A screw presenter stands beside a benchtop robot, partly beyond the edge of its base. This part carries it.

Datum: x outward from the base's left side face, y rearward from the head of a stop screw on the base.

- Base: flat top, with a T-slot for M5 screws along x −13. The part is pushed forward against the stop, at y 0, so that the presenter returns to its taught y.
- The presenter must be adjustable by at least 10 mm either way in x.
- Presenter: 3.8 kg, 257 × 154 mm, middle at x 51, y 95. It stands on four feet 18 mm across at x −52 and 155, y 40 and 150.
- Its brackets are held by M4 screws at x −45 and 127, y 9 and 181.
- Room: a column starts at y 202, and moving work at x −90.
- Someone may lean on the outer edge with 100 N.
- 200 a year.

This is a cantilever with a few holes. I mill it from 6061-T6 plate, 263 × 190 × 10 mm, anodised. It reaches 185 mm out, past the presenter's feet, and 78 mm inward. Its straight front edge meets the stop.

The leaning hand settles the thickness. At the base's edge, 100 N × 185 mm plus about 3.7 N m from the weights makes 22.2 N m. The screw slots cross this edge and leave (190 − 11) × 10² / 6 = 2,980 mm³, so that is 7.4 MPa. The hand lowers the outer edge by 0.2 mm.

The screws are the weaker point. They sit only 13 mm inside the edge over which the shelf tilts, so the same load pulls each with about 22.2 / 0.013 / 2 = 850 N.

Their slots, 36 × 5.5 mm, run across the base and give 15 mm of adjustment outward and 12 mm inward, where the moving work's room begins. A second pair lies 100 mm further out. Four M4 threads go through the plate for the presenter's brackets.

The model, in build123d:

```python
"""Shelf. The origin is the middle of its underside, at x 53.5, y 95 in the brief; X points inward, against the brief's x."""

from itertools import product as combinations
from build123d import *

UP = (0, 0, 1)
CUT = Mode.SUBTRACT


def pm(half, middle=0):
    return (middle - half, middle + half)


def grid(x, y, z):
    """Every point of the given coordinates; each is a number or a tuple of numbers."""
    return list(combinations(*(v if isinstance(v, tuple) else (v,) for v in (x, y, z))))


BASE_W = 440
DECK_Z = 120
T_SLOT_X = 13
SHELF, SHELF_AT = (263, 190, 10), (-273.5, 263, DECK_Z)
SHELF_SLOTS, SHELF_SLOT = grid((-33.5, BASE_W / -2 + T_SLOT_X - SHELF_AT[0]), pm(86), 0), (36, 5.5)
PRESENTER = (257, 154, 166)
PRESENTER_FEET = 6
PRESENTER_PLACE = Pos(-400, SHELF_AT[1] - PRESENTER[1] / 2, DECK_Z + SHELF[2] + PRESENTER_FEET)
CLIP_X = (53, 225)
CLIP_HOLES = (9, 14)
CLIPS = [PRESENTER_PLACE * Pos(x, y, -PRESENTER_FEET) * Rot(0, 0, a) for x in CLIP_X for y, a in ((0, 0), (PRESENTER[1], 180))]


def on(way, points, frame=Pos()):
    """Places at the points, their z along way: out of the face."""
    return [frame * Location(Plane(p, z_dir=way)) for p in points]


def moved(points, by):
    return [tuple(Vector(p) + Vector(by)) for p in points]


def drill(way, points, d, depth):
    """Holes into the face that looks along way."""
    with Locations(*on(way, points)):
        Cylinder(d / 2, depth, align=(Align.CENTER, Align.CENTER, Align.MAX), mode=CUT)


def slots(plane, spots, length, width, angle=0):
    with BuildSketch(plane) as sketch:
        with Locations(*[spot[:2] for spot in spots]):
            SlotOverall(length, width, rotation=angle)
    return sketch.sketch


def rounded(plane, size, radius, spot=(0, 0)):
    with BuildSketch(plane) as sketch:
        with Locations(spot):
            RectangleRounded(size[0], size[1], radius)
    return sketch.sketch


with BuildPart() as shelf:
    extrude(rounded(Plane.XY, SHELF, 2), SHELF[2])
    extrude(slots(Plane.XY, SHELF_SLOTS, *SHELF_SLOT), SHELF[2], mode=CUT)
    drill(UP, moved([(clip * Pos(0, -CLIP_HOLES[0], 0)).position for clip in CLIPS], -Vector(SHELF_AT)), 4, SHELF[2])

result = shelf.part
```
